Design the gear-side half of a pressed-together crankshaft for a racing single, 3,000 a year. Distances run from the engine's middle plane along the crank axis.

- Crankpin: 22.969 to 22.975 mm, 31 mm off axis, held by friction alone, end at 29. Its 3 mm oil inlet faces the crank axis at 18.
- Thrust washer round the pin: 35.6 mm, outer face at 9.775.
- Rod: eye 43 mm across, 14 thick; hub 35 across, 17 thick; shank 9 thick. Side play 0.28 each way.
- Bearing 28 x 58 x 16, inner face at 31, flush with the case wall.
- Gear: 1:5 cone, 15 mm at 106, seating from 85; Woodruff key 4 x 5 at 96.5, toward the pin; M14 x 1 nut.
- Oil at 3 bar enters through a 10 mm seal, lip at 128. Plugs 8.53 to 8.54 x 8 mm are stocked.

The web may reach 55 mm radius and must counterweigh the rod. The joint carries 7.65 kN and 237 N m.

The pin joint settles the web. I bore the hole 22.887 to 22.900 mm, which gives at least 0.069 mm of interference over some 17 mm and slips at about 310 N m. A 50 mm web radius leaves 7.5 mm of metal outside the hole.

I forge the half in 42CrMo4, tempered before machining, because turning it from bar would waste most of the steel. Two scallops lighten the pin's side. Opposite stands a 120° counterweight whose face, at 5.8 mm, clears the centred shank by 1.3 mm. A 36 mm recess takes washer and hub.

Oil runs through a 5 mm bore from the nose and a 6 mm bore from the web. Drilled from both ends, neither is deeper than about 11 diameters, and one stock plug closes the web end. A 4 mm drilling at 30°, reached through the pin hole, feeds the pin. The key slot leaves 1.85 mm over the bore. The nose is induction-hardened for the seal; journal, cone and pin hole are ground.

The model, in OpenSCAD:

```openscad
// Feed half.

$fn = 96;
FINE = 192;  // for the large turned surfaces
EPS = 0.01;

THROW = 31;
WEB_R = 50;
WEB_IN = 15;
WEB_OUT = 29;
BEVEL_R = 43;
BEVEL_W = 2;
BEVEL_DROP = 0.5;
RIM_CHAMFER = 1.5;
SCALLOP_R = 50;
SCALLOP_AT = 89.5;
SCALLOP_ANGLE = 48;
// chamfers for edges that the polisher rounds
SCALLOP_EDGE_IN = 0.6;
SCALLOP_EDGE_OUT = 0.9;
BOSS_R = 20;
BOSS_FACE = 7.5;
BOSS_FILLET = 1.5;
// balances 51% of the reciprocating mass with a 120 g piston
WEIGHT_FACE = 5.8;
WEIGHT_ANGLE = 60;
WEIGHT_CLEAR_R = 43;
WEIGHT_CORNER = 3;
RECESS_D = 36;  // takes the thrust washer and the rod's hub
PIN_HOLE_D = 22.9;  // 0.07 to 0.09 tight on the crankpin
EDGE = 0.4;
SHOULDER_D = 36;
SHOULDER_END = 31;
ROOT_R = 0.8;
BEARING_BORE = 28;
K5_LOW = 0.002;
JOURNAL_D = BEARING_BORE + K5_LOW;
JOURNAL_END = 45;
JOURNAL_CHAMFER = 1;
SHAFT_D = 22;
THREAD_D = 14;  // M14 x 1 for the gear's nut; M14 x 1.5 is on the other half, for the ignition rotor's
// diameter to DIN 76 and width of the round-bottomed thread relief
RELIEF_D = 12.4;
RELIEF_W = 2;
// Woodruff key DIN 6888 4 x 5
KEY_D = 13;
KEY_W = 4;
KEY_DEPTH = 4.1;
CENTRE_D = 6.5;  // mouth of the 60 degree centres
FEED_SHAFT_END = 82;
FEED_NECK = 83;
FEED_NECK_R = 3;
FEED_TAPER_END = 106;
FEED_THREAD_END = 120.5;
// 1:5 cone for the primary gear
FEED_TAPER = 1 / 5;
FEED_TAPER_D = 15;
FEED_KEY_AT = 96.5;
// runs in the 10 mm oil-feed seal
NOSE_D = 10;
NOSE_END = 135;
NOSE_LEAD = [0.8, 2];
INLET_D = 5;
INLET_DEPTH = 54;
// drilled from the web to meet the inlet, and plugged
GALLERY_D = 6;
GALLERY_END = 82;
SEAT_END = 24;
// from the crankpin's seat to the gallery
OILWAY_D = 4;
OILWAY_AT = 18;
OILWAY_ANGLE = 30;
SIDE_PLAY = 0.55;
PLUG_D = 8.5;
PLUG_MOUTH = 9.5;
WASHER_T = 1;
HUB_W = 17;
TRACK_END = (HUB_W + SIDE_PLAY) / 2 + WASHER_T;  // the recesses' floors, with the webs pressed flush with the pin's ends
DRILL_POINT = 140;


function polar(r, angle) = [r * cos(angle), r * sin(angle)];

function point_length(d) = d / 2 / tan(DRILL_POINT / 2);

function centre_length(d) = d / 2 / tan(30);

function feed_taper_r(z) = (FEED_TAPER_D + (FEED_TAPER_END - z) * FEED_TAPER) / 2;

function arc(at, r, from, to, steps = 8) =
    [for (i = [0:steps]) at + polar(r, from + (to - from) * i / steps)];

// The arc of radius r that rounds the corner p between a and b.
function corner(a, p, b, r) =
    let (u = (a - p) / norm(a - p),
         v = (b - p) / norm(b - p),
         half = acos(u * v) / 2,
         centre = p + (u + v) / norm(u + v) * r / sin(half),
         middle = atan2(p[1] - centre[1], p[0] - centre[0]),
         turn = sign(u[1] * v[0] - u[0] * v[1]) * (90 - half))
    arc(centre, r, middle - turn, middle + turn);

function xy(p) = [p[0], p[1]];

// Rounds the points of an outline that have a radius as their third value.
function rounded(outline) =
    [for (i = [0:len(outline) - 1])
        let (p = outline[i])
        each len(p) < 3 ? [p] : corner(xy(outline[i - 1]), xy(p), xy(outline[i + 1]), p[2])];

// Revolves an outline of [r, z] about an upright axis.
module turned(outline, at = [0, 0]) {
    translate([at[0], at[1], 0])
        rotate_extrude($fn = FINE)
            polygon(outline);
}

// A 60 degree centre in the face at that z, and its drilling to z = end, whose point runs into a hole of next_d.
function centre_outline(face, mouth_d, hole_d, end, next_d = 0) =
    let (way = sign(end - face))
    [[mouth_d / 2, face], [hole_d / 2, face + way * centre_length(mouth_d - hole_d)],
     [hole_d / 2, end], [next_d / 2, end + way * point_length(hole_d - next_d)]];


WEB_OUTLINE = [
    [WEB_R, WEB_OUT - BEVEL_DROP - RIM_CHAMFER],
    [WEB_R - RIM_CHAMFER, WEB_OUT - BEVEL_DROP],
    [BEVEL_R + BEVEL_W, WEB_OUT - BEVEL_DROP],
    [BEVEL_R, WEB_OUT],
    [SHOULDER_D / 2, WEB_OUT, ROOT_R],
    [SHOULDER_D / 2, SHOULDER_END - EDGE],
    [SHOULDER_D / 2 - EDGE, SHOULDER_END],
    [JOURNAL_D / 2, SHOULDER_END, ROOT_R],
    [JOURNAL_D / 2, JOURNAL_END - JOURNAL_CHAMFER],
    [JOURNAL_D / 2 - JOURNAL_CHAMFER, JOURNAL_END],
    [SHAFT_D / 2, JOURNAL_END, ROOT_R]
];
FEED_OUTLINE = [
    [SHAFT_D / 2, FEED_SHAFT_END],
    [feed_taper_r(FEED_NECK), FEED_NECK, FEED_NECK_R],
    [FEED_TAPER_D / 2, FEED_TAPER_END],
    [THREAD_D / 2, FEED_TAPER_END],
    [THREAD_D / 2, FEED_THREAD_END - THREAD_D / 2 + RELIEF_D / 2],
    [RELIEF_D / 2, FEED_THREAD_END],
    [NOSE_D / 2, FEED_THREAD_END],
    [NOSE_D / 2, NOSE_END - NOSE_LEAD[1]],
    [NOSE_D / 2 - NOSE_LEAD[0], NOSE_END]
];

// Side of the boss and the counterweight, as [distance outwards, z], with the fillet at the web.
FOOT = [
    [0, -EPS],
    each arc([BOSS_FILLET, WEB_IN - BOSS_FILLET], BOSS_FILLET, 180, 90),
    [BOSS_FILLET, WEB_IN + EPS]
];

// Outline of the fan-shaped counterweight, grown by that distance.
function weight_plan(grow) =
    let (clear_r = WEIGHT_CLEAR_R + WEIGHT_CORNER,
         along = sqrt(pow(clear_r, 2) - pow(WEIGHT_CORNER + THROW * sin(WEIGHT_ANGLE), 2))
                 - THROW * cos(WEIGHT_ANGLE),
         c = polar(along, 180 - WEIGHT_ANGLE) + polar(WEIGHT_CORNER, 270 - WEIGHT_ANGLE),
         spread = atan2(c[1], THROW - c[0]),
         side = 90 - WEIGHT_ANGLE,
         r = WEIGHT_CORNER + grow)
    [each arc(c, r, -spread, side),
     polar(3 * WEB_R, 180 - WEIGHT_ANGLE) + polar(grow, side),
     polar(3 * WEB_R, 180 + WEIGHT_ANGLE) + polar(grow, -side),
     each arc([c[0], -c[1]], r, -side, spread),
     each arc([THROW, 0], WEIGHT_CLEAR_R - grow, 180 + spread - 1, 180 - spread + 1, 24)];

module weight() {
    n = len(weight_plan(0));
    top = (len(FOOT) - 1) * n;
    polyhedron(
        points = [for (f = FOOT) for (p = weight_plan(f[0])) [p[0], p[1], f[1]]],
        faces = [
            [for (i = [0:n - 1]) i],
            [for (i = [0:n - 1]) top + n - 1 - i],
            for (k = [0:n:top - n]) for (i = [0:n - 1])
                let (j = (i + 1) % n)
                [k + i, k + n + i, k + n + j, k + j]
        ],
        convexity = 4
    );
}

module boss() {
    translate([THROW, 0, 0])
        rotate_extrude()
            polygon([[0, -EPS], for (f = FOOT) [BOSS_R + f[0], f[1]], [0, WEB_IN + EPS]]);
}

// The space inside the web's inner face: all but the crankpin's boss and the fan-shaped counterweight.
module web_hollow() {
    difference() {
        cylinder(h = WEB_IN, r = WEB_R + 20);
        weight();
        boss();
    }
}

module thread_relief() {
    translate([RELIEF_D / 2 + RELIEF_W, FEED_TAPER_END + RELIEF_W / 2])
        hull()
            for (x = [-RELIEF_W / 2, RELIEF_W / 2])
                translate([x, 0])
                    circle(d = RELIEF_W, $fn = 48);
}

module scallops() {
    scallop = [
        [0, WEB_IN - EPS],
        [SCALLOP_R + SCALLOP_EDGE_IN, WEB_IN - EPS],
        [SCALLOP_R + SCALLOP_EDGE_IN, WEB_IN],
        [SCALLOP_R, WEB_IN + SCALLOP_EDGE_IN],
        [SCALLOP_R, WEB_OUT - SCALLOP_EDGE_OUT],
        [SCALLOP_R + SCALLOP_EDGE_OUT, WEB_OUT],
        [SCALLOP_R + SCALLOP_EDGE_OUT, WEB_OUT + EPS],
        [0, WEB_OUT + EPS]
    ];
    for (angle = [-SCALLOP_ANGLE, SCALLOP_ANGLE])
        turned(scallop, at = polar(SCALLOP_AT, angle));
}

module pin_seat() {
    r = PIN_HOLE_D / 2;
    turned([
        [0, 0],
        [BOSS_R + 1, 0],
        [BOSS_R + 1, BOSS_FACE],
        [RECESS_D / 2, BOSS_FACE],
        [RECESS_D / 2, TRACK_END],
        [r + EDGE, TRACK_END],
        [r, TRACK_END + EDGE],
        [r, WEB_OUT - EDGE],
        [r + EDGE, WEB_OUT],
        [r + EDGE, WEB_OUT + EPS],
        [0, WEB_OUT + EPS]
    ], at = [THROW, 0]);
}

module key() {
    translate([feed_taper_r(FEED_KEY_AT) - KEY_DEPTH + KEY_D / 2, 0, FEED_KEY_AT])
        rotate([90, 0, 0])
            cylinder(h = KEY_W, d = KEY_D, center = true);
}

// Web, boss, counterweight, journal and keyed shaft.
module crank_half() {
    outline = [
        [0, WEIGHT_FACE],
        [WEB_R, WEIGHT_FACE],
        each WEB_OUTLINE,
        each FEED_OUTLINE,
        each centre_outline(NOSE_END, CENTRE_D, INLET_D, NOSE_END - INLET_DEPTH)
    ];
    difference() {
        rotate_extrude($fn = FINE)
            difference() {
                polygon(rounded(outline));
                thread_relief();
            }
        web_hollow();
        scallops();
        pin_seat();
        key();
    }
}

module gallery() {
    turned([
        [0, WEB_IN - EPS],
        [PLUG_MOUTH / 2, WEB_IN - EPS],
        each centre_outline(WEB_IN, PLUG_MOUTH, PLUG_D, SEAT_END, GALLERY_D),
        [GALLERY_D / 2, GALLERY_END],
        [0, GALLERY_END + point_length(GALLERY_D)]
    ]);
}

OILWAY_START = THROW - PIN_HOLE_D / 2;
OILWAY_L = OILWAY_START / cos(OILWAY_ANGLE);

module oilway() {
    translate([0, 0, OILWAY_AT + OILWAY_L * sin(OILWAY_ANGLE)])
        rotate([0, 90 + OILWAY_ANGLE, 0])
            cylinder(h = OILWAY_L + OILWAY_D, d = OILWAY_D);
}

difference() {
    crank_half();
    gallery();
    oilway();
}
```
